This pin is the hinge for crew seats and for a cabin door. It joins a fixed 10 mm plate to a moving 8 mm plate with 0.5 mm between them; both have 16 mm reamed bores. Take the fixed plate's outer face as datum, so the moving plate ends at 18.5 mm.

The worst load is a hard landing, with 4 kN across the pin, passing from one plate to the other. Movement is slow and rare: 12 degrees at a seat, 90 at the door.

Neighbouring seats leave 12 mm of room beyond the moving plate. The pin must not work loose under vibration, and must come out with hand tools from inside the cabin. Sixteen a year.

A plain pin is enough for such slow, rare movement, so there is no bush. It is turned from stainless 304, which needs no coating in cabin air.

The shank is 15.94 mm, for 0.06 mm of play in the bores. In single shear, 4000 N over 200 mm² is 20 MPa. Bending between the plates' middles adds about 48 MPa, so the bores and not the load decide the diameter.

A head 24 mm across and 4 mm thick stops it on one side. On the other, a 12 mm groove for a standard E-clip starts at 18.7 mm, which leaves 0.2 mm beyond the moving plate. The clip comes off with a screwdriver.

The end is at 23.1 mm, only 4.6 mm past the moving plate, and has a 0.8 mm chamfer to find the second bore.

CAD program (build123d, mm):

```python
"""Pivot pin."""

from build123d import *

EAR_T = 10
PIVOT_D = 16
PLAY = 0.5
SIDE_T = 8
CLIP = {8: (6, 12, 0.7), 10: (8, 16, 1), 16: (12, 23, 1.3)}  # DIN 6799 by shaft: groove, outside, thickness


def section(points):
    with BuildSketch(Plane.XZ) as sketch:
        Polygon(*points, align=None)
    return sketch.sketch


def annulus(r0, r1, z0, z1):
    return [(r0, z0), (r1, z0), (r1, z1), (r0, z1)]


def lathe_profile(shape):
    """shape: the outside and the bore, each as (r, z) with z rising."""
    outer, inner = shape
    return outer + (inner[::-1] or [(0, outer[-1][1]), (0, outer[0][1])])


def pin_shape(d, grip, arbor=0):
    """A headed pin whose shank runs up from z = 0, with a groove for an E-clip after the grip; an arbor carries a torsion spring."""
    r, head, end = d / 2 - 0.03, d / 2 + 4, grip + CLIP[d][2] + 3.1
    start = [(head + 3, -arbor - 3), (head + 3, -arbor), (head - 0.5, -arbor), (head - 0.5, 0)] if arbor else [(head, -4), (head, 0)]
    return (start + [(r, 0), (r, end - 0.8), (r - 0.8, end)], []), (CLIP[d][0] / 2, grip, CLIP[d][2] + 0.1)


def pin(shape, groove):
    with BuildPart() as part:
        revolve(section(lathe_profile(shape)), Axis.Z)
        revolve(section(annulus(groove[0], 20, groove[1], groove[1] + groove[2])), Axis.Z, mode=Mode.SUBTRACT)
    return part.part


PIVOT_PIN = pin_shape(PIVOT_D, EAR_T + PLAY + SIDE_T + 0.2)

result = pin(*PIVOT_PIN)
```
